Front right corner post of a welded cabinet frame, carrying the door. Datum: the frame's vertical corner edge at mid-height; a runs left along the front plane, b rearward along the side plane.

- Floor and roof sheets are 1916.2 apart. Their skirts end at a 98 and b 88.
- Door foam: front plane, a 62 to 68.
- Side panel foam: side plane, b 49 to 61; M6 screws at b 72, z 0, ±450, ±900.
- Hinges stay outside the foam: axis a 8.5, b 6.5. Four leaves at z ±270 and ±810 seat 45.5 left of it, each on two M6 bolts, 19 behind it and 28 apart.
- Inside, 5.5 tapping screws: rows at 25 pitch, 18 behind each plane; bracket pairs 25 apart at a 98, b 22, z −425 and −675.
- Loads: lifting 1.7 kN, door 37 kg, its stay 965 N.
- Splashing water.
- 300 a year.

Two sealing planes with hinges outside both call for a post with a recess in its outer corner. One strip of DC01, 1.9 thick, laser cut and folded five times, forms it all. It is powder coated with the welded frame, threads masked.

- **Recess:** 54 × 44. Its side wall lies 45.5 from the hinge axis, where the leaves seat, so the foam runs past the hinges unbroken.
- **Seal faces:** each 44 wide. The side one holds the foam and, inside it, the panel's screws.
- **Threads:** 8.7 holes for M6 clinch nuts, eight for the leaves and five for the panel. The sheet itself would give an M6 screw under two turns. The leaves' eight lie outside the foam and open into the cabinet, so their bolts are set with thread sealant against splashes.
- **Returns:** 28 deep, they stiffen the open edges and carry 71 holes of 4.4 each. The four bracket holes sit half a pitch between these, so none run together.
- **Lifting:** 1,717 N over about 400 mm², with the holes taken off, is 4 MPa.

CAD program (CadQuery, mm):

```python
"""Hinge post."""

import cadquery as cq

WIDTH, HEIGHT, PLINTH_H = 1000, 2150, 200
DEPTH = 600
SKIN_T = 1.52
FRAME_T = 1.9
CLINCH = {4: (5.4, 7.9, 2), 5: (6.4, 8.7, 2), 6: (8.7, 11, 4)}  # clinch nuts: hole, body, height
CLINCH_HOLE = CLINCH[6][0]
TAPPING_PILOT = 4.4


def row(count, pitch, middle=0):
    return [middle + (k - (count - 1) / 2) * pitch for k in range(count)]


DOOR_FOOT = 220
DOOR_H = HEIGHT - DOOR_FOOT
MID_Z = DOOR_FOOT + DOOR_H / 2
PANEL_GAP = 4
PANEL_SCREW_Z = row(5, 450)
SILL_H = 25
FRAME_X, FRAME_Y = (size / 2 - SKIN_T - PANEL_GAP for size in (WIDTH, DEPTH))
BASE_Z = PLINTH_H + SILL_H
ROOF_Z = 2 * MID_Z - BASE_Z
CEILING_Z = ROOF_Z - FRAME_T
RECESS_W, RECESS_D, SEAL_W, RETURN_W = 54, 44, 44, 28
PANEL_SCREW_IN = 28
GRID_PITCH, GRID_COUNT, GRID_IN = 25, 71, 18  # rows of holes, DIN 43660
LATCH_Z = row(4, 540)
HINGE_Y = -288
LEAF_SCREW_Y = 19
LEAF_SCREW_Z = row(2, 28)
POST_BRACKET_IN, POST_BRACKET_Z = 22, row(2, -10 * GRID_PITCH, MID_Z - 22 * GRID_PITCH)  # between the post's other holes, and so far back that the screws' heads clear the door's stile


def bosses(d, start, end, at, plane="XY"):
    return cq.Workplane(plane).workplane(offset=start).pushPoints(at).circle(d / 2).extrude(end - start)


def folded(points, t, half):
    """Folded sheet, from -half to half in z: the points run along one face, and the metal lies to their left."""
    near = [cq.Vector(*p) for p in points]
    ways = [(b - a).normalized() for a, b in zip(near, near[1:])]
    lefts = [cq.Vector(-w.y, w.x) for w in (ways[0], *ways, ways[-1])]
    far = [p + (a + b) * (t / (1 + a.dot(b))) for p, a, b in zip(near, lefts, lefts[1:])]
    outline = [(p.x, p.y) for p in near + far[::-1]]
    sheet = cq.Workplane("XY").workplane(offset=-half).polyline(outline).close().extrude(2 * half)
    for k in range(1, len(near) - 1):
        outside, inside = (near[k], far[k]) if ways[k - 1].cross(ways[k]).z > 0 else (far[k], near[k])
        sheet = sheet.edges(cq.selectors.NearestToPointSelector(inside.toTuple())).fillet(t)
        sheet = sheet.edges(cq.selectors.NearestToPointSelector(outside.toTuple())).fillet(2 * t)
    return sheet


def post():
    """A corner post, drawn at the front right with the frame's corner as origin: two seal faces, a recess between them, two pierced returns."""
    x, y, half = -RECESS_W - SEAL_W, RECESS_D + SEAL_W, CEILING_Z - MID_Z
    grid = row(GRID_COUNT, GRID_PITCH)
    return (
        folded([(x, RETURN_W), (x, 0), (-RECESS_W, 0), (-RECESS_W, RECESS_D), (0, RECESS_D), (0, y), (-RETURN_W, y)], FRAME_T, half)
        .cut(bosses(TAPPING_PILOT, x, x + FRAME_T, [(GRID_IN, z) for z in grid], "YZ"))
        .cut(bosses(TAPPING_PILOT, -y, -y + FRAME_T, [(-GRID_IN, z) for z in grid], "XZ"))
        .cut(bosses(CLINCH_HOLE, -FRAME_T, 0, [(RECESS_D + PANEL_SCREW_IN, z) for z in PANEL_SCREW_Z], "YZ"))
    )


result = (
    post()
    .cut(bosses(CLINCH_HOLE, -RECESS_W - FRAME_T, -RECESS_W, [(FRAME_Y + HINGE_Y + LEAF_SCREW_Y, z + dz) for z in LATCH_Z for dz in LEAF_SCREW_Z], "YZ"))
    .cut(bosses(TAPPING_PILOT, -RECESS_W - SEAL_W, -RECESS_W - SEAL_W + FRAME_T, [(POST_BRACKET_IN, z - MID_Z) for at in POST_BRACKET_Z for z in row(2, GRID_PITCH, at)], "YZ"))
)
```
